- One sheet of the stator core for a flat outer-rotor motor. The stack is 20 mm high; 600 stacks a year.
- Inside, the stack is bonded on an aluminium tube of 107.98 mm, which has a round keyway of 8 mm, centred 57 mm off the axis.
- Outside, 42 magnets turn on an inner diameter of 138 mm. The gap should be 0.5 mm.
- It carries 36 coils, each of 16 turns of 1 mm wire, wound in place.
- The field alternates at 400 Hz in steady running.
- Torque at peak 37 N m, winding up to 120 °C.
- The stack must hold together without rivets or welds, which would short the sheets.

Iron loss at 400 Hz calls for thin sheet, but every step thinner means more strikes. M270-35A, 0.35 mm thick, makes the stack from 57 sheets; 0.2 mm would take 100. At 34,200 a year a compound die pays, and it strikes bore and outline at once, so the two stay concentric. The strip comes with a bonding varnish, which joins the stack when baked.

The gap fixes the outside at 137 mm. Thirty-six teeth, 5 mm wide, leave the rest of the 12 mm pitch to copper. Their shoes widen to 8.6 mm, which holds the coils in and leaves more than 3 mm to pass a 1 mm wire. With 42 short poles little flux runs from tooth to tooth, so the back iron is only 3 mm deep.

The bore is 108 mm, for a thin bond on the tube. One round tab, 0.1 mm smaller in radius than the keyway, clocks the sheet.

The model, in CadQuery:

```python
"""Lamination."""

import cadquery as cq

KEY_AT, KEY_D = 57, 8  # round keyway for the stator
SLOTS = 36
STATOR_D, STATOR_BORE, SLOT_ROOT_D = 137, 108, 114
TOOTH_W, SHOE_W, SHOE_AT = 5, 8.6, 67.3
SHEET_T = 0.35


def disc(diameter):
    return cq.Workplane("XY").circle(diameter / 2).extrude(SHEET_T)


def stator():
    tooth_l = SHOE_AT - STATOR_BORE / 2
    teeth = (
        cq.Workplane("XY")
        .polarArray(SHOE_AT - tooth_l / 2, 0, 360, SLOTS)
        .rect(tooth_l, TOOTH_W)
        .extrude(SHEET_T)
    )
    shoes = (
        cq.Workplane("XY")
        .polarArray(SHOE_AT + TOOTH_W / 2, 0, 360, SLOTS)
        .rect(TOOTH_W, SHOE_W)
        .extrude(SHEET_T)
    )
    # the tab that clocks the stack
    tab = (
        cq.Workplane("XY")
        .center(0, -KEY_AT)
        .circle(KEY_D / 2 - 0.1)
        .extrude(SHEET_T)
        .intersect(disc(SLOT_ROOT_D - 2))
    )
    return (
        disc(SLOT_ROOT_D)
        .union(teeth)
        .union(shoes)
        .intersect(disc(STATOR_D))
        .cut(disc(STATOR_BORE))
        .union(tab)
    )


result = stator()
```
